- Column of a cleanroom robot arm: stands on a pedestal, houses the first joint's drive and the plugs. 1,000 a year.
- Datum: joint axis at the sole; x rearward, z up.
- Pedestal: M8 bolts at x −46 and 104, y ±75; Ø6 dowels at x −46, y ±57.
- Drive, lowered in from above: seat at z 168.5, spigot Ø110 × 10, eight M5 on Ø122 from 22.5°. Its motor fits within Ø106, down to z 51.5.
- Two M8 stop screws in the top, radius 87, at ±30°; 1.2 kN sideways.
- Rear plate at x 135: M4 at y ±51, z 24, 85, 146; plugs need 88 × 122 clear.
- Conduit plate, 96 × 4, flush on top: M4 at x 103 and 125, y ±41; conduit at x 112; its nut, the harness anchor and the plugs need 45 × 58 clear, from x 87 to 132.
- Sole plate, 2 thick, gasketed: M4 at (−50, 0), (60.5, 0), (5, ±50). The motor with its plugs, 90 × 80, must pass the opening above it.
- Three M4 earth points inside.
- Joint torque 98 N m, tilt 450 N m.

The column is a closed box with three large openings, so I cast it in A356 in a gravity die. One sand core stands in the top, sole and rear openings and leaves 5 mm walls.

Metal stays where screws need it. The top is 11.5 mm thick for the M8 stop screws. A solid collar, Ø135 outside and Ø110 inside, takes the M5 threads. Left as cast below the drive's seat, from z 157.5 to 148, its bore would be Ø106: no clearance for the motor's Ø106, which would jam if the core sat a little off. So the Ø110 is milled on down to z 144, which gives the motor 2 mm all round in the collar. Further down, the cast front wall leaves it 1.5 mm. The rear frame is 6 mm for M4.

Milling sets every seat. The sole is relieved by 1.5 mm over the middle 124 mm, so the foot stands on two outer strips under the bolts and can't rock on its centre. One dowel hole is round and the other a slot, which allows for error in the pedestal's spacing. The sole plate's seat lies 4.5 mm up, so the plate and its screw heads clear the pedestal. A 1 mm step there sets the gasket's squeeze. The earth pads stay bare when the base is painted.

The part in build123d (millimetres):

```python
"""Base."""

import math
from collections import namedtuple
from functools import cache
from build123d import *

def polar(radius, *angles):
    return [(radius * math.cos(math.radians(a)), radius * math.sin(math.radians(a))) for a in angles]


def circle_of(diameter, count, first=0):
    return polar(diameter / 2, *(first + 360 * k / count for k in range(count)))


def both_sides(*points):
    return [(x, side * y) for x, y in points for side in (1, -1)]


Holes = namedtuple("Holes", "kind size at z depth way", defaults=[-1])
PITCH = {3: 0.5, 4: 0.7, 5: 0.8, 6: 1, 8: 1.25}
CLEAR = {3: 3.4, 4: 4.5, 5: 5.5, 6: 6.6, 8: 9}
RUN_OUT = 2.5  # pitches of core hole under a blind thread
LEAD_IN = 0.5  # chamfer on seats and spigots
STOCK = 2  # machining stock on castings
DRAFT = 2
WALL = 5
CAST_FILLET = 3
RING_Z = 168.5
Reducer = namedtuple("Reducer", "outside circle screw race height spline spline_circle width teeth hub hub_from shaft_end flange_ring spline_ring")
J1_REDUCER = Reducer(110, 102, 4, 87, 34, 85, 77, 10, 63.5, 30, -12, 21, 92, 66)
BASE_R, BASE_FRONT, BASE_NOSE_R, BASE_CORNER_R, BASE_REAR = 63.5, 59.5, 120, 56, 135
FOOT_WIDTH, FOOT_REAR, FOOT_EDGE, FOOT_CROWN, FOOT_CORNER = 175, 130, 12, 14.5, 7
FOOT_RELIEF, FOOT_RELIEF_WIDTH = 1.5, 124
FOOT_PITCH, FOOT_FIRST = 150, -46  # four M8 bolts on a 150 square
FOOT_SEAT, DOWEL_D, DOWEL_Y, DOWEL_SLOT = 11, 6, 57, 3
COLLAR_D, COLLAR_Z, COLLAR_BLEND = 135, 148, 5
BASE_FLOOR, BASE_CEILING, BASE_FRAME = 14, 157, 6
REAR_OPENING, REAR_MIDDLE = (88, 122, 10), 85  # width, height, corner
BOTTOM_OPENING, BOTTOM_SEAT_Z = (-42.5, 53, 85, 14), 4.5  # from, to, width, corner: the J1 motor and its plugs pass
GASKET_LAND, BOTTOM_LAP = 4.5, 12.5  # by which the gasket's rebate and the bottom plate overlap the opening
CONDUIT_X = 112
CONDUIT_WAY = (CONDUIT_X - 25, CONDUIT_X + 20, 58, 6.5)  # from, to, width, corner: the fitting's nut, the anchor and the plugs pass
TOP_PLATE_FROM, TOP_PLATE_WIDTH, TOP_PLATE_T = CONDUIT_WAY[0] - 2.5, 96, 4
J1_STOP_R, J1_STOP_ANGLE = 87, 30
FOOT_HOLES = Holes("plain", CLEAR[8], both_sides((FOOT_FIRST, FOOT_PITCH / 2), (FOOT_FIRST + FOOT_PITCH, FOOT_PITCH / 2)), 0, FOOT_CROWN, 1)
FOOT_SEATS = Holes("plain", 32, both_sides((FOOT_FIRST - 4, FOOT_PITCH / 2 + 4), (FOOT_FIRST + FOOT_PITCH, FOOT_PITCH / 2 + 5.5)), FOOT_SEAT + 10, 10)  # they run out over the foot's edge
RING_TAPS = Holes("blind", 5, circle_of(122, 8, 22.5), RING_Z, 12)
J1_STOP_TAPS = Holes("tapped", 8, polar(J1_STOP_R, J1_STOP_ANGLE, -J1_STOP_ANGLE), RING_Z, RING_Z - BASE_CEILING)
TOP_PLATE_TAPS = Holes("tapped", 4, both_sides((103, 41), (125, 41)), RING_Z - TOP_PLATE_T, RING_Z - TOP_PLATE_T - BASE_CEILING)
BOTTOM_TAPS = Holes("tapped", 4, [(-50, 0), (60.5, 0), *both_sides((5, 50))], BOTTOM_SEAT_Z, BASE_FLOOR - BOTTOM_SEAT_Z, 1)
EARTH_PAD, EARTH_SEAT = 11, BASE_FLOOR + 1.5  # a bare pad and a screw for each earth lead
BASE_EARTH_TAPS = Holes("tapped", 4, [(106, y) for y in (-17, 0, 17)], FOOT_RELIEF, EARTH_SEAT - FOOT_RELIEF, 1)
BASE_EARTH_SEATS = Holes("plain", 14, BASE_EARTH_TAPS.at, EARTH_SEAT + STOCK, STOCK)
REAR = Plane((BASE_REAR, 0, 0), (0, 1, 0), (1, 0, 0))  # the base's rear face: x across, y up, z outward
REAR_TAPS = Holes("tapped", 4, [(y, z) for y in (-51, 51) for z in (24, 85, 146)], 0, BASE_FRAME)
COLLAR_BORE_Z = COLLAR_Z - 4  # the drive's seat is milled on down to here, so that the motor clears the collar
GASKET_SQUEEZED = 1
BOTTOM = (Align.CENTER, Align.CENTER, Align.MIN)
CUT = Mode.SUBTRACT


def section(*points):
    """Half section through the z axis, from (radius, z) points."""
    return Face(Wire.make_polygon([(r, 0, z) for r, z in points]))


def post(d, z0, z1, at=((0, 0),), mode=Mode.ADD):
    with Locations(*[(x, y, min(z0, z1)) for x, y in at]):
        Cylinder(d / 2, abs(z1 - z0), align=BOTTOM, mode=mode)


def block(x0, x1, y0, y1, z0, z1, mode=Mode.ADD):
    with Locations(((x0 + x1) / 2, (y0 + y1) / 2, (z0 + z1) / 2)):
        Box(abs(x1 - x0), abs(y1 - y0), abs(z1 - z0), mode=mode)


def turn(*points, at=((0, 0),), mode=Mode.ADD):
    """A revolved feature about z, at each of the places."""
    with Locations(*at):
        add(Solid.revolve(section(*points), 360, Axis.Z), mode=mode)


def seat(d, mouth, floor, x=0):
    """A bored seat with a lead-in at its mouth."""
    way = math.copysign(1, floor - mouth)
    turn((0, mouth), (d / 2 + LEAD_IN, mouth), (d / 2, mouth + way * LEAD_IN), (d / 2, floor), (0, floor), at=[(x, 0)], mode=CUT)


def cone(d, z0, z1, at=((0, 0),), mode=Mode.ADD, draft=DRAFT):
    """A cast boss or cored hole, d across at z0 and narrowing toward z1."""
    turn((0, z0), (d / 2, z0), (d / 2 - abs(z1 - z0) * math.tan(math.radians(draft)), z1), (0, z1), at=at, mode=mode)


def drill(*groups, plane=Plane.XY):
    for h in groups:
        steps = [(0, 0), (h.size / 2, 0), (h.size / 2, h.depth)]
        if h.kind == "blind":
            core, end = (h.size - PITCH[h.size]) / 2, h.depth + RUN_OUT * PITCH[h.size]
            steps += [(core, h.depth), (core, end), (0, end + core * math.tan(math.radians(20)))]
        else:
            steps += [(0, h.depth)]
        turn(*[(r, h.z + h.way * d) for r, d in steps], at=[plane.location * Pos(x, y) for x, y in h.at], mode=CUT)


def rounded(x0, x1, width, corner, plane=Plane.XY, y=0):
    with BuildSketch(plane) as plan:
        with Locations(((x0 + x1) / 2, y)):
            RectangleRounded(x1 - x0, width, corner)
    return plan.sketch.face()


def slot(start, end, width, plane=Plane.XY):
    with BuildSketch(plane) as plan:
        SlotCenterPoint(((start[0] + end[0]) / 2, (start[1] + end[1]) / 2), end, width)
    return plan.sketch.face()


def outline(points, plane=Plane.XY):
    return plane * Face(Wire.make_polygon(points))


def level(z):
    return Plane.XY.offset(z)


UP = (0, 0, 1)


def base_plan(inset, rear, z):
    """Round in front, a little flattened at the nose, and boxed behind."""
    half, corner, nose = BASE_R - inset, BASE_CORNER_R - inset, BASE_NOSE_R - inset
    centre = BASE_NOSE_R - BASE_FRONT
    swing = math.asin((half - corner) / (nose - corner))
    side_x, joint = centre - (nose - corner) * math.cos(swing), (centre - nose * math.cos(swing), nose * math.sin(swing))
    with BuildSketch(level(z)) as plan:
        with BuildLine():
            Polyline((side_x, -half), (rear, -half), (rear, half), (side_x, half))
            RadiusArc((side_x, half), joint, -corner)
            RadiusArc(joint, (joint[0], -joint[1]), -nose)
            RadiusArc((joint[0], -joint[1]), (side_x, -half), -corner)
        make_face()
    return plan.sketch.face()


@cache
def base_skin():
    """The outside as cast, with its stock. The die parts on y = 0."""
    half, extra = FOOT_WIDTH / 2, 2 * STOCK + 0.5
    with BuildPart() as skin:
        with BuildSketch(Plane.YZ.offset(-BASE_R - 20)):  # crowned foot
            with BuildLine():
                ThreePointArc((-half, FOOT_EDGE), (0, FOOT_CROWN), (half, FOOT_EDGE))
                Polyline((half, FOOT_EDGE), (half, -10), (-half, -10), (-half, FOOT_EDGE))
            make_face()
        extrude(amount=BASE_REAR + BASE_R + 60)
        extrude(base_plan(0, BASE_REAR + 20, 0), RING_Z + 10, UP)
        fillet(skin.edges().filter_by(lambda e: FOOT_EDGE < e.center().Z < FOOT_CROWN + 0.1 and -BASE_R - 1 < e.center().X < BASE_REAR + 19 and abs(e.center().Y) < BASE_R + 1), 3)
        for side in (1, -1):  # broken edges along the deck
            extrude(outline([(side * BASE_R, RING_Z - 2), (side * (BASE_R - 12), RING_Z + 10), (side * BASE_R, RING_Z + 10)], Plane.YZ), BASE_REAR + 20, (1, 0, 0), mode=CUT)
        turn((0, COLLAR_Z - 12), (COLLAR_D / 2 - 10, COLLAR_Z - 12), (COLLAR_D / 2, COLLAR_Z), (COLLAR_D / 2, RING_Z + 10), (0, RING_Z + 10))
        fillet(skin.edges().filter_by(lambda e: COLLAR_Z - 12 < e.bounding_box().min.Z and e.bounding_box().max.Z < COLLAR_Z + 0.1), COLLAR_BLEND)
        front, rear = -BASE_FRONT - 0.5, BASE_REAR + extra
        lean = half * math.tan(math.radians(1.5))
        with BuildSketch(level(-10)) as foot_plan:
            side = [(front + lean, half), (FOOT_REAR, half), (rear - lean, BASE_R + 3)]
            Polygon((front, 0), *[(x, -y) for x, y in side], (rear, 0), *side[::-1], align=None)
            fillet(foot_plan.vertices().filter_by(lambda v: abs(v.Y) > half - 1), FOOT_CORNER)
        room = extrude(foot_plan.sketch.face(), RING_Z + 30, UP, mode=Mode.PRIVATE).fuse(Solid.make_box(COLLAR_D, FOOT_WIDTH, 100, Plane((-COLLAR_D, -half, COLLAR_Z - 40))))
        add(room, mode=Mode.INTERSECT)
        extrude(outline([(0, -extra), (half + 1, lean - extra), (half + 1, RING_Z + extra - lean), (0, RING_Z + extra), (-half - 1, RING_Z + extra - lean), (-half - 1, lean - extra)], Plane.YZ), 300, both=True, mode=Mode.INTERSECT)
    return skin.part


def bottom_plan(lap, z=0):
    """The opening in the sole, grown by lap."""
    start, end, width, corner = BOTTOM_OPENING
    return rounded(start - lap, end + lap, width + 2 * lap, corner + lap, level(z))


def rear_plan(width, height, corner, plane=Plane.XY):
    return rounded(-width / 2, width / 2, height, corner, plane, REAR_MIDDLE)


@cache
def base_room(prints=12):
    """The sand core: the hollow, and the top, bottom and rear openings that it stands in."""
    with BuildPart() as room:
        extrude(base_plan(WALL, BASE_REAR - BASE_FRAME, BASE_FLOOR), BASE_CEILING - BASE_FLOOR, UP)
        fillet(room.edges().filter_by(lambda e: e.bounding_box().size.Z < 1 or e.center().X > BASE_REAR / 2), CAST_FILLET)
        bore = J1_REDUCER.outside / 2 - STOCK
        turn((bore, BASE_CEILING + 1), (bore, COLLAR_Z), (BASE_R - WALL + 1, COLLAR_Z - 10), (COLLAR_D / 2 - 1, COLLAR_Z - 10), (COLLAR_D / 2 - 1, BASE_CEILING + 1), mode=CUT)
        cone(EARTH_PAD, BASE_FLOOR, EARTH_SEAT + STOCK, BASE_EARTH_TAPS.at, CUT)
        post(2 * bore, COLLAR_Z - 11, RING_Z + 5 + prints)
        extrude(bottom_plan(0, -5 - prints), BASE_FLOOR + 6 + prints, UP)
        extrude(rear_plan(*REAR_OPENING, REAR.offset(-BASE_FRAME - 1)), BASE_FRAME + 6 + prints, (1, 0, 0))
    return room.part


with BuildPart() as base:
    add(base_skin())
    add(base_room(), mode=CUT)
    block(-100, BASE_REAR, -100, 100, 0, RING_Z, Mode.INTERSECT)  # sole, deck and rear face
    block(-100, 200, -FOOT_RELIEF_WIDTH / 2, FOOT_RELIEF_WIDTH / 2, -1, FOOT_RELIEF, CUT)
    extrude(bottom_plan(BOTTOM_LAP + 1), BOTTOM_SEAT_Z, UP, mode=CUT)
    extrude(bottom_plan(GASKET_LAND, BOTTOM_SEAT_Z), GASKET_SQUEEZED, UP, mode=CUT)  # sets the gasket's squeeze
    seat(J1_REDUCER.outside, RING_Z, COLLAR_BORE_Z)
    extrude(rounded(TOP_PLATE_FROM, BASE_REAR + 20, TOP_PLATE_WIDTH, 7, level(RING_Z - TOP_PLATE_T)), TOP_PLATE_T, UP, mode=CUT)
    extrude(rounded(*CONDUIT_WAY, level(BASE_CEILING - 1)), RING_Z - BASE_CEILING, UP, mode=CUT)
    post(DOWEL_D, 0, FOOT_CROWN + 3, [(FOOT_FIRST, DOWEL_Y)], CUT)
    extrude(slot((FOOT_FIRST, -DOWEL_Y - DOWEL_SLOT / 2), (FOOT_FIRST, -DOWEL_Y + DOWEL_SLOT / 2), DOWEL_D), FOOT_CROWN + 3, UP, mode=CUT)
    drill(FOOT_HOLES, FOOT_SEATS, RING_TAPS, J1_STOP_TAPS, TOP_PLATE_TAPS, BOTTOM_TAPS, BASE_EARTH_TAPS, BASE_EARTH_SEATS)
    drill(REAR_TAPS, plane=REAR)

result = base.part
```
